Behind a window in an AGV's plastic cover, two rod aerials need a closed recess that keeps hall dust out of the machine. Depths are from the cover's inner face.

- Opening in the cover: 94 x 145 mm, the long side upright.
- Four 3.5 mm tapping screws come through window and cover at 105 x 156 mm about the opening's centre, and reach 9 mm deep. They hold window and recess together.
- Aerials: 13 mm across, 118 mm long, standing upright side by side, 34 mm apart. Each has an M6 stud, 8 mm long, and a 3 mm nut. They are fitted through the opening.
- The leads leave below, inside the machine.
- The recess must let radio through and match the cover's paint.
- Each machine has two recesses, one of them a spare: 400 a year.

The shape is a cup with a flange, and 400 a year of a piece this small justifies a simple mould. ABS passes radio and takes the same paint as the cover.

The walls are 3 mm throughout, with 1 degree of draft so that the cup leaves the mould. The cup is 34 mm deep, which leaves about 10 mm in front of and behind a 13 mm aerial. Its floor has a 1 mm radius inside and 4 mm outside, so the wall stays even round the corner.

Two 6.6 mm holes in the lower wall take the studs. With 3 mm of wall and 3 mm of nut, the 8 mm stud is long enough. They are drilled after moulding, which avoids side cores. The spare recess is drilled too, so its holes need plugs until aerials are fitted.

Four bosses with 14 mm pilot holes, both measured from the flange's face, reach 17 mm deep. Of the 9 mm that each screw goes in, the last 3 mm or so is its point, which leaves about 6 mm of full thread.

The model, in build123d:

```python
"""Aerial pocket."""

import math
from build123d import *

CLEAR = {3: 3.4, 4: 4.5, 5: 5.5, 6: 6.6, 8: 9, 10: 11, 12: 13.5}
TAPPING_PILOT = 2.8
DRAFT = 1  # degrees, on the cup's walls
ROUTED_R = 4
WINDOW_W = 117
WINDOW_H = 168
WINDOW_LAP = 12
WINDOW_SCREWS = (52.5, 78)
POCKET_WALL = 3
POCKET_R = 1
AERIAL_DEPTH = 34
AERIAL_PITCH = 34
DRAFT_SLOPE = math.tan(math.radians(DRAFT))
DOWN = (Align.CENTER, Align.CENTER, Align.MAX)


def outline(points):
    """A face through (x, y) corners; a third number rounds that corner."""
    with BuildSketch() as sketch:
        Polygon(*[p[:2] for p in points], align=None)
        for x, y, radius in (p for p in points if len(p) == 3):
            fillet(sketch.vertices().sort_by_distance((x, y, 0))[0], radius)
    face = sketch.sketch.face()
    return face if face.normal_at().Z > 0 else -face


def rounded(width, height, radius):
    return outline([(x, y, radius) for x, y in corners(width / 2, height / 2)])


def corners(x, y):
    return [(x, y), (-x, y), (-x, -y), (x, -y)]


AERIAL_OPENING = (WINDOW_W - 2 * WINDOW_LAP, WINDOW_H - 2 * WINDOW_LAP)


def drafted(size, depth, wall, mode=Mode.ADD):
    rows = [(0, wall), (-depth, wall - depth * DRAFT_SLOPE)]
    loft([Pos(0, 0, z) * rounded(size[0] + 2 * out, size[1] + 2 * out, ROUTED_R + out) for z, out in rows], ruled=True, mode=mode)


def pocket(size, depth, flange, screws=()):
    """A cup behind an opening of the cover, with a flange and bosses for tapping screws; z = 0 is the cover's inside."""
    with BuildPart() as part:
        extrude(rounded(*flange, 4), -POCKET_WALL)
        drafted(size, depth + POCKET_WALL, POCKET_WALL)
        fillet(part.edges().group_by(Axis.Z)[0], POCKET_WALL + POCKET_R)
        fillet(part.faces().filter_by(Plane.XY).sort_by(Axis.Z)[1].inner_wires()[0].edges(), 0.8 * POCKET_R)
        if screws:
            with Locations(*screws):
                Cone(3.7, 4, 17, align=DOWN)
                Cone(TAPPING_PILOT / 2 - 0.13, TAPPING_PILOT / 2, 14, align=DOWN, mode=Mode.SUBTRACT)
        drafted(size, depth, 0, Mode.SUBTRACT)
        fillet(part.faces().filter_by(Plane.XY).sort_by(Axis.Z)[1].edges(), POCKET_R)
    return part.part


AERIALS = [Pos(x, (AERIAL_DEPTH * DRAFT_SLOPE - AERIAL_OPENING[1]) / 2, -AERIAL_DEPTH / 2) * Rot(DRAFT - 90, 0, 0) for x in (-AERIAL_PITCH / 2, AERIAL_PITCH / 2)]


def aerial_moulding():
    return pocket(AERIAL_OPENING, AERIAL_DEPTH, (WINDOW_W, WINDOW_H - 2), corners(*WINDOW_SCREWS))


with BuildPart() as part:
    add(aerial_moulding())
    with Locations(*AERIALS):
        Hole(CLEAR[6] / 2, 2 * POCKET_WALL)

result = part.part
```
